Three supply and load cables enter a wall cabinet from below, through M32 glands in this bottom panel; until they are fitted, blind grommets for a 32 mm hole, with a 1.2 mm groove, fill the entries. Measured from the front face of the cabinet's frame and from its middle, the glands sit 45 mm back at the centre and 62 mm back at 57 mm to either side, while the panel fits between side walls 397.6 mm apart and a back 158.8 mm behind, whose bends have a 1.2 mm inside radius, and at the front between side frames 366.8 mm apart. It also forms the lower edge of the door opening, 19 mm above the underside, where a 12 mm wide foam seal on the door, beginning 10 mm above the underside, must be met 17.8 mm in front of the frame and pushes back with about 10 kPa; indoors, IP41, 3,000 a year.

The panel has to close the bottom, hold three glands and finish the sealing edge under the door. It is laser cut from 1.2 mm DC01, which also suits the grommets' groove, and bent three times along the front: up 19 mm as the frame, forward 17.8 mm as a collar, and down again as a 9 mm lip. The lip gives the foam a flat face instead of a sheet edge, and bears 10 kPa x 9 mm x 367 mm = 33 N.

The folded part is 366.8 mm wide, to fit between the side frames, but the panel behind it is 397.6 mm wide. A 0.8 mm wide relief at each end of the first bend keeps the sheet from tearing there. Behind the side frames, each relief leaves a hole of 0.8 x 1.8 mm into the cabinet. A relief as wide as the sheet is thick would leave 1.2 x 1.8 mm, 0.2 mm too wide for IP41, which must keep out a 1 mm wire. The rear corners have a 1.2 mm radius and follow the bends of the back.

The entries are 32.3 mm. Powder coating of 0.08 mm on the wall of the hole leaves about 32.1 mm, so an M32 thread still passes. The other edges need no flange, since they are welded to sides and back.

The part in OpenSCAD (millimetres):

```openscad
// Floor.

$fn = 96;

WIDTH = 400;
DEPTH = 160;
SHEET = 1.2;
BEND_R = 1.2;
BEND = SHEET + BEND_R;
// width of the bend reliefs; IP41 keeps out a 1 mm wire
RELIEF = 0.8;
EDGE_BREAK = 0.3;
// rain channel round the opening; its lip squeezes the gasket by a third
RIM = 19;
COLLAR = 17.8;
LIP = 9;
// gland holes M32 in the floor
ENTRY_HOLE = 32.3;
ENTRIES = [[-57, 62], [0, 45], [57, 62]];
SIDES = [-1, 1];

CHANNEL = [
    [SHEET / 2, SHEET / 2],
    [RIM - SHEET / 2, SHEET / 2],
    [RIM - SHEET / 2, SHEET / 2 - COLLAR],
    [RIM - LIP, SHEET / 2 - COLLAR]
];

half = WIDTH / 2 - RIM + BEND;
eps = 0.01;

// A centred rectangle with broken corners.
module broken(size) {
    offset(r = EDGE_BREAK) offset(delta = -EDGE_BREAK) square(size, center = true);
}

// A flat strip of sheet between two points of the XY plane, its width along z.
module straight(a, b, width) {
    way = b - a;
    translate(a)
        rotate(atan2(way.y, way.x) - 90)
            translate([0, -eps, 0])
                rotate([-90, 0, 0])
                    linear_extrude(norm(way) + 2 * eps)
                        broken([SHEET, width]);
}

// A strip of sheet whose middle follows the path, with square bends of inside radius r.
module bent(path, width, r) {
    last = len(path) - 1;
    setback = r + SHEET / 2;
    ways = [for (i = [0 : last - 1]) (path[i + 1] - path[i]) / norm(path[i + 1] - path[i])];

    for (i = [0 : last - 1])
        straight(
            path[i] + ways[i] * (i > 0 ? setback : 0),
            path[i + 1] - ways[i] * (i < last - 1 ? setback : 0),
            width
        );

    for (i = [1 : last - 1]) {
        inward = ways[i] - ways[i - 1];
        translate(path[i] + inward * setback)
            rotate(atan2(-inward.y, -inward.x) - 45)
                rotate_extrude(angle = 90)
                    translate([setback, 0]) broken([SHEET, width]);
    }
}

// The rain channel, from the bend reliefs to the edge of its lip.
module channel() {
    path = concat([[BEND + SHEET / 2, SHEET / 2]], [for (p = CHANNEL) [p.y, p.x]]);
    rotate([90, 0, 90])
        difference() {
            bent(path, 2 * half, BEND_R);
            // rounded edge of the lip
            translate([SHEET / 2 - COLLAR, RIM - LIP, 0])
                linear_extrude(2 * half + 2, center = true)
                    difference() {
                        translate([-SHEET, -SHEET]) square([2 * SHEET, SHEET + EDGE_BREAK]);
                        translate([0, LIP / 2]) broken([SHEET, LIP]);
                    }
        }
}

// A round corner of the flat sheet, its edges broken.
module corner() {
    rotate_extrude()
        intersection() {
            broken([2 * BEND_R, SHEET]);
            translate([0, -SHEET]) square(2 * SHEET);
        }
}

// Lies between the shell's sides, its outer face on z = 0.
module roof_sheet() {
    difference() {
        hull()
            for (side = SIDES, y = [SHEET + BEND_R, DEPTH - SHEET - BEND_R])
                translate([side * (WIDTH / 2 - SHEET - BEND_R), y, SHEET / 2]) corner();
        // room for the channel and its bend reliefs
        translate([-half - RELIEF, 0, -1])
            cube([2 * (half + RELIEF), BEND + SHEET / 2, SHEET + 2]);
    }
    channel();
}

module floor_sheet() {
    difference() {
        roof_sheet();
        for (entry = ENTRIES)
            translate([entry.x, entry.y, -1]) cylinder(d = ENTRY_HOLE, h = SHEET + 2);
    }
}

floor_sheet();
```
